- Turns with a circuit breaker's cam shaft and stretches the closing spring by a pin.
- Datum: the shaft's axis and its end face.
- Shaft: its end is a hexagon, 16.95 mm across flats. A 5 mm cross hole runs through two flats, 5 mm from the end, for a spring pin 28 mm long. A plastic signal cam sits on the same hexagon from 10 mm inward.
- Crank pin: 30 mm from the axis, in line with a corner of the hexagon and square to the cross hole. Its seat is 14 mm in diameter and 10 mm long; a 20 mm collar bears on the crank's outer face.
- Load: the spring pulls 0.65 to 1.73 kN, in a plane 26 mm outside the shaft's end. Torque peaks at 38 N m.
- Room: a switch roller leaves a radius of 44 mm free as the crank passes it.
- Indoors, up to 40 °C. Yearly need: 2,000.

What strains this crank most is the spring's offset. It pulls 26 + 5 = 31 mm from the middle of the 10 mm plate, so at dead centre 1,730 × 31 = 54 N m bends the arm sideways. In the solid stretch between pin and hexagon the arm is at least 25 mm wide: 54,000 / (25 × 10² / 6) = 130 MPa. The hub is weaker: beside the hexagon stand two walls of 15 - 8.5 = 6.5 mm, and the cross hole takes the middle 5 mm of their thickness. If they carry the whole moment, they see 54,000 / (13 × (10³ - 5³) / (6 × 10)) = 285 MPa. S355 yields at 355 MPa, so it carries that with a quarter in hand, and lets the pin be welded in.

The outline is two rounds joined by straight flanks. The hub's radius is 15 mm, so its 30 mm width takes the whole 28 mm cross pin. The pin's end has a radius of 12 mm, which leaves 5 mm round the 14 mm hole and sweeps 42 mm, inside the 44 allowed.

Torque goes through the hexagon, broached to 17 mm for a close fit; the cross pin keeps the crank from sliding off. Its 5 mm hole lies at mid-thickness and meets two flats squarely.

The blank is cut by laser, and the finished crank zinc-plated.

CAD program (build123d, mm):

```python
"""Crank."""

import math
from build123d import *

UP = (Align.CENTER, Align.CENTER, Align.MIN)
O = (0, 0)
RIGHT = (1, 0, 0)
REAR = (0, 1, 0)


def sin(angle):
    return math.sin(math.radians(angle))


def cos(angle):
    return math.cos(math.radians(angle))


def radial(centre, radius, angle):
    return centre[0] + radius * cos(angle), centre[1] + radius * sin(angle)


def rel(point, origin):
    return point[0] - origin[0], point[1] - origin[1]


def heading(start, end):
    return math.degrees(math.atan2(end[1] - start[1], end[0] - start[0]))


CAM = (66, 150)
END_HEX = 17
CRANK_T = 10
CRANK_R = 30
EYE_PIN_D = 14
CRANK_PIN = radial(CAM, CRANK_R, 90)


def outline(*corners):
    """A face through corners (u, v) or (u, v, radius)."""
    spans = []
    for before, here, after in zip(corners[-1:] + corners[:-1], corners, corners[1:] + corners[:1]):
        point, radius = Vector(here[:2]), here[2] if len(here) > 2 else 0
        if not radius:
            spans.append((point,))
            continue
        back, ahead = (Vector(before[:2]) - point).normalized(), (Vector(after[:2]) - point).normalized()
        half = math.acos(back.dot(ahead)) / 2
        leg, rise = radius / math.tan(half), radius / math.sin(half) - radius
        spans.append((point + back * leg, point + (back + ahead).normalized() * rise, point + ahead * leg))
    edges = []
    for span, following in zip(spans, spans[1:] + spans[:1]):
        if len(span) == 3:
            edges.append(Edge.make_three_point_arc(*span))
        if (following[0] - span[-1]).length > 1e-6:
            edges.append(Edge.make_line(span[-1], following[0]))
    return upward(edges)


def upward(edges):
    face = Face(Wire(edges))
    return face if face.normal_at().Z > 0 else -face


def belt(*circles):
    """The face inside a belt laid anticlockwise round circles (centre, radius)."""
    pairs = list(zip(circles, circles[1:] + circles[:1]))
    normals = [heading(a, b) - math.degrees(math.acos((ra - rb) / math.dist(a, b))) for (a, ra), (b, rb) in pairs]
    edges = []
    for ((a, ra), (b, rb)), arrive, leave in zip(pairs, normals[-1:] + normals[:-1], normals):
        middle = arrive + (leave - arrive) % 360 / 2
        edges += [Edge.make_three_point_arc(*(radial(a, ra, t) for t in (arrive, middle, leave))), Edge.make_line(radial(a, ra, leave), radial(b, rb, leave))]
    return upward(edges)


def hexagon(across_flats):
    return outline(*(radial(O, across_flats / 2 / cos(30), 30 + 60 * k) for k in range(6)))


def facing(point, way):
    """A place whose z points the given way."""
    return Plane(origin=point, x_dir=REAR if abs(way[0]) > 0.9 else RIGHT, z_dir=way).location


def holes(d, *places):
    """Holes right through the piece, along z."""
    with Locations(*places):
        Hole(d / 2)


def drill(d, depth, way, *mouths):
    """Holes of a depth, from their mouths along a way."""
    with Locations(*(facing(mouth, way) for mouth in mouths)):
        Cylinder(d / 2, depth, align=UP, mode=Mode.SUBTRACT)


def cut(face, depth, both=False, taper=0):
    extrude(face, depth, both=both, taper=taper, mode=Mode.SUBTRACT)


pin = rel(CRANK_PIN, CAM)
with BuildPart() as crank:
    extrude(belt((O, 15), (pin, 12)), CRANK_T)
    cut(hexagon(END_HEX), CRANK_T)
    holes(EYE_PIN_D, pin)
    drill(5, 32, RIGHT, (-16, 0, CRANK_T / 2))

result = crank.part
```
